- This pin couples the closing spring of a circuit breaker to its crank.
- Datum: the crank's front face. The crank is 10 thick behind it, with a Ø14 hole 25 from the shaft's axis. The pin is to be permanent there. A pawl carrier turns 1 behind the crank, across the hole.
- The spring is Ø45 outside, and its middle plane lies 24 in front. It sweeps across the crank and the shaft's end.
- Its hook lies on a bronze sheave, bore 14, which turns on the pin from 18 to 28. A 2.5 washer follows, then an E-clip for a Ø14 shaft; both come off to change the spring.
- Pull: 550 to 1,720 N, once a turn, 10,000 turns.
- The cover is 52 in front.
- Dry gas, greased at assembly only. Yearly need: 3,000.

The spring has to pass in front of the crank, so its pull acts 24 mm out on a cantilever. Where the Ø13.94 shank enters the crank that gives 1,720 x 24 / 266 = 155 MPa. I take 42CrMo4 as sold, at about 30 HRC, which bears this with a wide margin through 10,000 turns and needs no hardening afterwards.

A Ø20 collar, 17.9 long, fills the space between crank and sheave. Its back shoulder seats on the crank and sets the pin square; its front one places the sheave with 0.1 of play. Beyond it the journal is Ø13.94 again, and the sheave presses on it with 1,720 / (14 x 10) = 12 MPa.

The clip's groove, Ø12, starts 30.8 from the crank's face and leaves the washer 0.3. The pin ends 4 past the start of the groove, well short of the cover.

It is turned from bar, preheated and welded from the back of the crank, away from the running surfaces. Nickel plating follows the weld.

The weld must be ground flush, as the pawl carrier turns 1 behind it. The pin ends flush with the crank's back and has a chamfer of 3 x 45° there, which is filled with weld. Even if the hole gave the pin no hold, this ring of weld would bear the spring's pull with 1,720 x 34 / (π x 7² x 3) = 127 MPa in shear. A chamfer of 0.5, as on the front end, would be too shallow a groove: the same sum gives 760 MPa, which no such weld bears.

CAD program (FreeCAD, mm):

```python
"""Crank pin. z = 0 is the crank's back face, 10 behind the datum; z runs forward, toward the cover."""

import FreeCAD as App
import Part
from FreeCAD import Vector

CRANK_Y = -375
SPRING_CRANK = (36, 10)
CLOSING_Y = -409
CLOSING_NECK = (20, 12, 4)
CRANK_PIN = (20, 14)
SHEAVE_FLANGE = 2
HOOK_WASHER = 2.5
SHEAVE_SEAT, HOOK_CLIP_Y = CRANK_Y - CLOSING_Y - CLOSING_NECK[2] - SHEAVE_FLANGE - 0.1, CLOSING_Y - CLOSING_NECK[2] - HOOK_WASHER - 0.3
E_CLIP = {6: (5, 11, 0.7), 10: (8, 16, 1), 12: (10, 20, 1.2), 14: (12, 23, 1.3)}  # by shaft: groove, outside, thickness
PLAY = 0.06
LEAD_IN = 0.5
WELD_GROOVE = 3  # the chamfer at the back, filled with weld and ground flush


def stepped(start, *steps, lead):
    """The section of a shaft: (diameter, up to z) in turn; lead: the chamfers of its two ends."""
    points, z = [], start
    for d, end in steps:
        points += [(d / 2, z), (d / 2, end)]
        z = end
    (r1, z1), (r2, z2) = points[0], points[-1]
    points[:1] = [(0, z1), (r1 - lead[0], z1), (r1, z1 + lead[0])]
    points[-1:] = [(r2, z2 - lead[1]), (r2 - lead[1], z2), (0, z2)]
    return Part.Face(Part.makePolygon([Vector(r, 0, z) for r, z in points + points[:1]]))


def clip_seat(d, z):
    """The groove of an E-clip, DIN 6799: diameter, from, to."""
    return E_CLIP[d][0], z, z + E_CLIP[d][2] + 0.1


(collar, d), clip = CRANK_PIN, CRANK_Y - HOOK_CLIP_Y
root, groove_start, groove_end = clip_seat(d, clip)
section = stepped(
    0,
    (d - PLAY, SPRING_CRANK[1]),
    (collar, SHEAVE_SEAT),
    (d - PLAY, groove_start),
    (root, groove_end),
    (d - PLAY, clip + 4),
    lead=(WELD_GROOVE, LEAD_IN),
)
pin = section.revolve(Vector(0, 0, 0), Vector(0, 0, 1), 360)

result = pin
Part.show(result)
```
